- One of two blades of a small drone's rotor that turns anticlockwise, seen from above. It folds by hand and straightens itself when spun.
- Datum: the blade's pivot axis, at its underside; x toward the tip, mm. The rotor's axis is at x −4.8.
- Motor bell, under the blade: flat top 17.2 across about the rotor's axis, 0.1 below the datum. The screw's shoulder seats on it.
- Screw: shoulder 2.8 across, reaching 3.5 above the datum; head 4.4 across and 0.85 high.
- Other blade: the same, on a pivot 9.6 away. Each should swing at least 120° both ways.
- Hull: nearest point 69 from the rotor's axis.
- Lift for each blade: 0.29 N at 7,700 rpm, 0.57 N at 10,800 rpm, for as little power as possible.
- It will strike grass, walls and fingers, at 0 to 40 °C.
- 400,000 a year.

Large rotors need less power, so the blade goes nearly as far as the hull permits: 58.5 mm from its pivot, a radius of 63.3 mm, which leaves about 6 mm.

Air meets the blade faster toward the tip, so the pitch falls from about 22° at x 19 to 5° at the end. The chord is widest, 14 mm, near x 28. Thickness runs from 1.7 mm at the root to 0.8 mm, and both edges keep a 0.65 mm land that fills in the mould and is kinder to fingers.

At 10,800 rpm a blade of about 0.7 g pulls with some 28 N. Over the 7 mm² where it leaves the boss that is 4 MPa, which is little for nylon. PA6 is chosen because it bends in a strike where stiffer plastics shatter.

The boss is 5.8 mm across, well inside the 9.6 mm pitch. Its 2.95 mm bore and sunk seat leave the screw 0.2 mm of end play after tightening, so the blade stays free.

CAD program (CadQuery, mm):

```python
"""Anticlockwise blade."""

import cadquery as cq

PLAY = 0.2
HUB_D = 5.8
HUB_H = 4.5
SHOULDER_D = 2.8
SHOULDER_H = 3.6
PIN_HEAD_D = 4.4
BLADE = [(1.9, -1.9, 3.1, 1.9, 2.1, 1.7), (4, -3.1, 4.2, 3.4, 1.7, 1.6), (8, -4.8, 5.1, 4.9, 0.9, 1.4), (13, -5.7, 5.6, 6.2, 0.3, 1.3),
         (19, -5.8, 5.5, 7.1, 0.2, 1.2),
         (28, -5.6, 5.1, 7.7, 0.3, 1.1), (38, -5.1, 4.6, 7.4, 1.0, 1.0), (47, -4.3, 4.3, 5.9, 2.1, 0.9), (54, -3.4, 4.3, 4.0, 3.2, 0.85),
         (58.5, -2.7, 4.4, 2.3, 4.0, 0.8)]
BLADE_EDGE, BLADE_CAMBER = 0.65, 0.04  # the edges keep a land


def turned(profile):
    """A solid of revolution about z through (r, z)."""
    return cq.Workplane("XZ").polyline(profile).close().revolve(360, (0, 0, 0), (0, 1, 0))


def eased(rows, at):
    """The row at a station, on curves that pass through the given rows and never overshoot them."""
    rates = [[(v - u) / (b[0] - a[0]) for u, v in zip(a, b)] for a, b in zip(rows, rows[1:])]
    slopes = [rates[0], *([2 * p * q / (p + q) if p * q > 0 else 0 for p, q in zip(a, b)] for a, b in zip(rates, rates[1:])), rates[-1]]
    k = min(max(sum(r[0] <= at for r in rows) - 1, 0), len(rows) - 2)
    h = rows[k + 1][0] - rows[k][0]
    t = (at - rows[k][0]) / h
    return [(1 + 2 * t) * (1 - t) ** 2 * a + t * (1 - t) ** 2 * h * p + t * t * (3 - 2 * t) * b + t * t * (t - 1) * h * q
            for a, b, p, q in zip(rows[k], rows[k + 1], slopes[k], slopes[k + 1])]


def stations(start, end, count):
    return [start + (end - start) * k / (count - 1) for k in range(count)]


def blade_curves(row):
    """The leading edge, the top of the camber and the trailing edge of a blade's section."""
    x, y0, z0, y1, z1, _ = row
    return (cq.Vector(x, y0, z0), cq.Vector(x, (y0 + y1) / 2, (z0 + z1) / 2 + BLADE_CAMBER * (y1 - y0)),
            cq.Vector(x, y1, z1))


def blade_rows():
    return [eased(BLADE, x) for x in stations(BLADE[0][0], BLADE[-1][0], 20)]


def aerofoil():
    wires = []
    for row in blade_rows():
        (lead, middle, trail), edge, thick = blade_curves(row), cq.Vector(0, 0, BLADE_EDGE / 2), cq.Vector(0, 0, row[5] / 2)
        wires.append(cq.Wire.assembleEdges([
            cq.Edge.makeSpline([lead + edge, middle + thick, trail + edge]),
            cq.Edge.makeLine(trail + edge, trail - edge),
            cq.Edge.makeSpline([trail - edge, middle - thick, lead - edge]),
            cq.Edge.makeLine(lead - edge, lead + edge),
        ]))
    return cq.Workplane(obj=cq.Solid.makeLoft(wires))


def make_cw_blade():
    bore, floor = (SHOULDER_D + 0.15) / 2, SHOULDER_H - PLAY
    return (
        aerofoil()
        .union(turned([(0, 0), (HUB_D / 2, 0), (HUB_D / 2 + 0.03, HUB_H / 2), (HUB_D / 2, HUB_H), (0, HUB_H)]))
        .cut(turned([(0, 0), (bore, 0), (bore, floor), (PIN_HEAD_D / 2 + 0.12, floor), (PIN_HEAD_D / 2 + 0.14, HUB_H), (0, HUB_H)]))
    )


result = make_cw_blade().mirror("XZ")
```
